An airspeed tube has to stand in clean air above a small aircraft's back. Design the piece that holds it.

- Datum: the middle of the piece's foot, on the centre line, 2 mm below the foam back's surface. The back rises 20 degrees toward the tail.
- The tube is 2 mm steel, with its mouth facing ahead, 23 mm above the datum and 7.6 mm ahead of it.
- Behind the mouth it runs 5.8 mm aft, measured to the axis of its lower leg, and bends down with a 3 mm radius. That leg takes a hose from inside the body.
- The tube must go in from below.
- A removable cover begins 26 mm behind the datum; the nose cowl ends 30 mm ahead of it.
- Air speed up to 25 m/s; outdoors, dry.
- Quantity: 5,000 a year.

The air load is small, so the shape follows the airflow and the tube's way in. I make a hollow, streamlined fin in PC-ABS, injection moulded and drawn off an upright core.

At the tube it is 5.8 mm thick and 11 mm long. The foot spreads to 15 x 29 mm, tilted 20 degrees like the back, which gives the glue an area and blends the fin into the body. It stays well clear of cowl and cover.

The side walls are 1.2 mm at the tube. At the tube's height the hollow is 8.2 mm long, but it narrows toward both ends. The tube's bent end is 6.8 mm long and 2 mm wide, so it comes up from below inside the fin, 2.5 mm aft of its place, and then slips forward into its hole. Less than 2.1 mm aft, the sides of its mouth would catch on the hollow's rounded front; at 2.5 mm it clears the walls by about 0.2 mm. That hole is 2.1 mm and is drilled in a jig, because it lies across the mould's draw and a slide for one small hole isn't worth it.

The part in CadQuery (millimetres):

```python
"""Probe fin. y runs aft and z up; the brief's datum is at (0, 89, 16)."""

import math
import cadquery as cq

PROBE_Y = 89
PROBE_Z = 39
PROBE_TUBE_D = 2
FIN = [(16, 7.6, 74.5, 103.5, 20), (17.8, 6.6, 76.2, 101.8, 19), (19.8, 5.2, 78.2, 99.3, 16.5), (23, 3.9, 80.3, 96, 11),
       (28, 3.3, 81, 94, 4), (38, 2.9, 81.4, 92.5, 0), (41, 2.6, 81.7, 91.9, 0), (42.6, 1.9, 82.7, 90.7, 0)]
FIN_ROOM = [(15, 6.2, 76, 102, 20), (17, 5.2, 77.7, 100.2, 19), (19.2, 3.8, 79.7, 97.6, 16.5), (22.6, 2.6, 81.7, 94.5, 11),
            (28, 2.1, 82.3, 92.7, 4), (38, 1.7, 82.7, 91.2, 0), (41, 1.4, 83, 90.6, 0)]


def tan(angle):
    return math.tan(math.radians(angle))


def polar(r, angle):
    return r * math.cos(math.radians(angle)), r * math.sin(math.radians(angle))


def even(rows, count, by=2):
    """Rows at even steps of their first columns, on curves that pass through the given ones and never overshoot them."""
    run = [0]
    for a, b in zip(rows, rows[1:]):
        run.append(run[-1] + math.dist(a[:by], b[:by]))
    rates = [[(v - u) / (t - s) for u, v in zip(a, b)] for a, b, s, t in zip(rows, rows[1:], run, run[1:])]
    slopes = [rates[0], *([2 * p * q / (p + q) if p * q > 0 else 0 for p, q in zip(a, b)] for a, b in zip(rates, rates[1:])), rates[-1]]
    out = []
    for i in range(count):
        s = run[-1] * i / (count - 1)
        k = min(sum(start <= s for start in run) - 1, len(rows) - 2)
        h = run[k + 1] - run[k]
        t = (s - run[k]) / h
        out.append([(1 + 2 * t) * (1 - t) ** 2 * a + t * (1 - t) ** 2 * h * p + t * t * (3 - 2 * t) * b + t * t * (t - 1) * h * q
                    for a, b, p, q in zip(rows[k], rows[k + 1], slopes[k], slopes[k + 1])])
    return out


def ring(points):
    edge = cq.Edge.makeSpline([cq.Vector(*p) for p in points], periodic=True, parameters=list(range(len(points) + 1)))
    return cq.Wire.assembleEdges([edge])


def oval(half, nose, tail, widest, count=32):
    """Points round a streamlined outline."""
    points = []
    for k in range(count):
        c, s = polar(1, 180 + 360 * k / count)
        length = tail - widest if s > 0 else widest - nose
        points.append((half * c, widest + length * s))
    return points


def fin_section(z, half, front, rear, tilt):
    return ring([(x, y, z + (y - PROBE_Y) * tan(tilt)) for x, y in oval(half, front, rear, (front + rear) / 2 - 1, count=16)])


def fin(rows):
    return cq.Workplane(obj=cq.Solid.makeLoft([fin_section(*row) for row in even(rows, 28, 3)]))


PROBE_TIP = FIN[5][2]

probe_hole = cq.Workplane("XZ", origin=(0, PROBE_TIP - 1, PROBE_Z)).circle((PROBE_TUBE_D + 0.1) / 2).extrude(-4)

result = fin(FIN).cut(fin(FIN_ROOM)).cut(probe_hole)
```
